The front ball bearing of a motor locates the whole rotor. Its outer ring lies in an aluminium hub and has to be clamped there from behind, so that it neither shifts nor creeps.

Datum: the bearing's rear face, on the axis, z rearward. The outer ring is 120 across and flat between 102 and 117; shield and inner ring inside that must stay free. The hub's face is 0.5 in front of the datum, 164 across, with four M6 threads, 12 deep, on a 150 circle at 45°. The casting round it leaves 200 across. The shaft is 66 there and has a 72 collar from z = 14.

In a hard set-down the 40 kg rotor pushes rearward with 10 g, 3.9 kN. The screws are tightened to about 4 kN each. Greasy, dry air, up to 120 °C. 400 a year.

The clamp has to rest on the bearing alone. The ring therefore bridges the 0.5 mm to the hub, and all of the screws' 16 kN goes into the outer ring, four times the 3.9 kN of a set-down.

That bends it, because the screws pull at radius 75 and the bearing pushes back at about 55. The ring's section carries 16,000 × 20 / 2π = 51 N m. Across a screw hole 25.4 mm of width is left; at 10 mm thickness the stress is 120 MPa, half of S235's yield. At 6 mm it would be 334 MPa and the ring would dish for good.

The bore is 104, so it touches only the flat of the outer ring and clears the shaft's collar. The outside is 168, which leaves about 6 mm beyond each 6.6 mm hole.

It is a flat ring, laser-cut from plate, drilled in a jig and zinc-plated.

The model, in FreeCAD:

```python
"""Bearing retainer."""

import math
import FreeCAD as App
import Part
from FreeCAD import Vector

CLEAR = {3: 3.4, 4: 4.5, 5: 5.5, 6: 6.6, 8: 9}
RETAINER_OD = 168
RETAINER_ID = 104
RETAINER_T = 10
RETAINER_CIRCLE = 150
RETAINER_M = 6


def polar(radius, angle):
    return radius * math.cos(math.radians(angle)), radius * math.sin(math.radians(angle))


def round_about(diameter, count, first=0):
    return [polar(diameter / 2, first + 360 * k / count) for k in range(count)]


RETAINER_HOLES = round_about(RETAINER_CIRCLE, 4, 45)


def round_bar(diameter, start, end, place=(0, 0)):
    x, y = place
    return Part.makeCylinder(diameter / 2, abs(end - start), Vector(x, y, min(start, end)))


retainer = round_bar(RETAINER_OD, 0, RETAINER_T)
retainer = retainer.cut(round_bar(RETAINER_ID, 0, RETAINER_T))
for place in RETAINER_HOLES:
    retainer = retainer.cut(round_bar(CLEAR[RETAINER_M], 0, RETAINER_T, place))

result = retainer
Part.show(result)
```
